On each side of an electric gripper a block slides away from and back toward the body, and the closing gap could crush a finger. Design a guard for it.

Measure from the body's flat side, outward, from the drive screw's line in x and from the tool's axis in z. The block is 66 x 22 mm with 3 mm corners, centred on x = 0, from z = -16 to 6. Its end moves between 0 and 17 mm from the body. Behind it comes a wide plate, which approaches to 44 mm; a finger needs 25 mm of room there (ISO 13854).

The body's side is aluminium, 10 mm thick, and free for fixing below z = -20. Keep within x = ±40 and z = -38 to 12. The jaws push with up to 150 N. It works above wafers, so rubbing must not shed metal. 400 a year.

A sleeve that the block's end never leaves closes the gap at every position. The end comes out 17 mm, so the sleeve is 19 mm long and still laps it by 2 mm. The wide plate stops at 44 mm, which leaves exactly the 25 mm that a finger needs. A longer sleeve would make a new trap there.

It is milled from acetal plate: if the block touches, plastic rubs without shedding metal. The window follows the block with 0.5 mm of play all round, too little for a fingertip.

Sides and top are thin, 2.5 and 3 mm, because they only cover the gap; the limits would leave room for 6.5 and 5.5 mm. The lower edge is 17.5 mm deep and takes the two M4 screws, 40 mm apart. Their heads sink 11 mm, so nothing stands out toward the moving plate, and 8 mm of acetal stays under them.

The part in CadQuery (millimetres):

```python
"""Slide guard. Here z points outward from the body's side, and y is the brief's z, from the tool's axis. It stands on the body's side, and the slide's end never leaves it. The slide's plate stops 25 short of it, which is room for a finger (ISO 13854)"""

import cadquery as cq

SPINDLE_Z = -5
STROKE = 15
OVERTRAVEL = 2
GUARD_HALF, GUARD_Z, GUARD_PLAY, GUARD_LAP, GUARD_SCREW = 36, (-34, 9.5), 0.5, 2, (20, -26)  # the sleeves over the slides' ends
CLEAR = {2.5: 2.9, 3: 3.4, 4: 4.5, 5: 5.5, 6: 6.6, 8: 9, 10: 11}  # ISO 273 medium
HEAD = {2.5: 4.5, 3: 5.5, 4: 7, 5: 8.5, 6: 10, 8: 13, 10: 16}  # ISO 4762

BLOCK_HALF, BLOCK_Z, BLOCK_R = 33, (SPINDLE_Z - 11, SPINDLE_Z + 11), 3
GUARD_L, GUARD_SEAT = OVERTRAVEL + STROKE + GUARD_LAP, 8
GUARD_SPOTS = [(side * GUARD_SCREW[0], GUARD_SCREW[1]) for side in (-1, 1)]

window = (
    cq.Workplane("XY", origin=(0, sum(BLOCK_Z) / 2, 0))
    .rect(2 * (BLOCK_HALF + GUARD_PLAY), BLOCK_Z[1] - BLOCK_Z[0] + 2 * GUARD_PLAY)
    .extrude(GUARD_L)
    .edges("|Z")
    .fillet(BLOCK_R + GUARD_PLAY)
)

result = (
    cq.Workplane("XY", origin=(0, sum(GUARD_Z) / 2, 0))
    .rect(2 * GUARD_HALF, GUARD_Z[1] - GUARD_Z[0])
    .extrude(GUARD_L)
    .edges("|Z")
    .fillet(4)
    .cut(window)
    .copyWorkplane(cq.Workplane("XY", origin=(0, 0, GUARD_L)))
    .pushPoints(GUARD_SPOTS)
    .cboreHole(CLEAR[4], HEAD[4] + 1, GUARD_L - GUARD_SEAT)
)
```
